Inside each shoe of a small running robot, this piece takes the ground's force to the ankle; 1,200 a year. All sizes are from the ankle axis. A 12 mm pin on that axis, ground to 11.975 mm to run in the shin's bushes, turns with the foot, between bush collars 15.1 mm apart in the shin, which reaches 14 mm below the axis. A push rod, 8 mm thick with a 17 mm eye, works on an 8 mm pin 18 mm ahead. The foot tilts 45 degrees each way. The shoe is a child's size 31: its insole lies 28.5 mm below the axis, with room 76 mm behind, 116 mm ahead and about 60 mm across at the instep. At push-off the ankle gives 66 N m, so 733 N can act 90 mm ahead, and the rod's force reaches 5.4 kN at the ends of the tilt.

Sole and ankle lug are one piece of 7075, so no joint has to carry the push-off. The rib's outline and both bores are milled from the side, then the plate and the rib's flanks from above.

The plate is 154 × 54 mm, rounded to lie in the shoe, and 4 mm thick. Its weakest section is 67 mm ahead, where a hole leaves 37 mm of width: 733 N × 23 mm bends it to about 170 MPa, well within 7075. Two 18 mm holes lighten heel and toe.

The rib is 15 mm wide, 0.1 mm less than the gap between the collars. An 8.6 mm slot for the rod leaves cheeks of 3.2 mm, and half of 5.4 kN on the 8 mm pin presses each with 105 MPa. The slot's floor, 10 mm below the axis, clears the eye by 1.5 mm. The ankle bore is 11.95 mm, for a press fit.

The model, in CadQuery:

```python
"""Foot. X forward and Z up, from the ankle."""

import cadquery as cq

DOWEL_FIT = 0.02  # a locating dowel is tight in one piece and free in the other; a rod's pin is tight in both cheeks
PIVOT_SEAT = 11.95
FOOT_FORK = (4.3, -10)  # half width and floor
ANKLE_PIVOT = (12, 8.5, 40)  # pin, half the gap between the shin's cheeks, the pin's length
ANKLE_ARM = 18
ANKLE_ROD_PIN = 8
FOOT_PLATE = [(-64, -22, 18), (40, -27, 60), (90, -25, 20), (90, 25, 20), (40, 27, 60), (-64, 22, 18)]
FOOT_Z = (-28.5, -24.5)


def outline(points):
    """A sketch through corners (x, y) or (x, y, radius)."""
    corners = [p[:2] for p in points]
    sketch = cq.Sketch().polygon(corners + corners[:1])
    for x, y, radius in (p for p in points if len(p) > 2):
        sketch = sketch.vertices(cq.selectors.NearestToPointSelector((x, y, 0))).fillet(radius).reset()
    return sketch


half, (low, high) = ANKLE_PIVOT[1] - 1, FOOT_Z

plate = (
    cq.Workplane("XY", origin=(0, 0, low))
    .placeSketch(outline(FOOT_PLATE))
    .extrude(high - low)
)
rib = (
    cq.Workplane("XZ")
    .placeSketch(outline([(-37, low), (-37, high), (-32, high, 7), (-7, 11, 11), (ANKLE_ARM + 4, 8, 8), (56, high, 7), (60, high), (60, low)]))
    .extrude(half, both=True)
)
fork = (
    cq.Workplane("XY", origin=(10, 0, FOOT_FORK[1]))
    .box(100, 2 * FOOT_FORK[0], 15 - FOOT_FORK[1], centered=(True, True, False))
)
pivot = cq.Workplane("XZ").circle(PIVOT_SEAT / 2).extrude(half, both=True)
rod_pin = (
    cq.Workplane("XZ")
    .center(ANKLE_ARM, 0)
    .circle((ANKLE_ROD_PIN - DOWEL_FIT) / 2)
    .extrude(half, both=True)
)
holes = (
    cq.Workplane("XY", origin=(0, 0, low))
    .pushPoints([(-47, 0), (72, 0)])
    .circle(18 / 2)
    .extrude(high - low)
)

result = plate.union(rib).cut(fork).cut(pivot).cut(rod_pin).cut(holes)
```
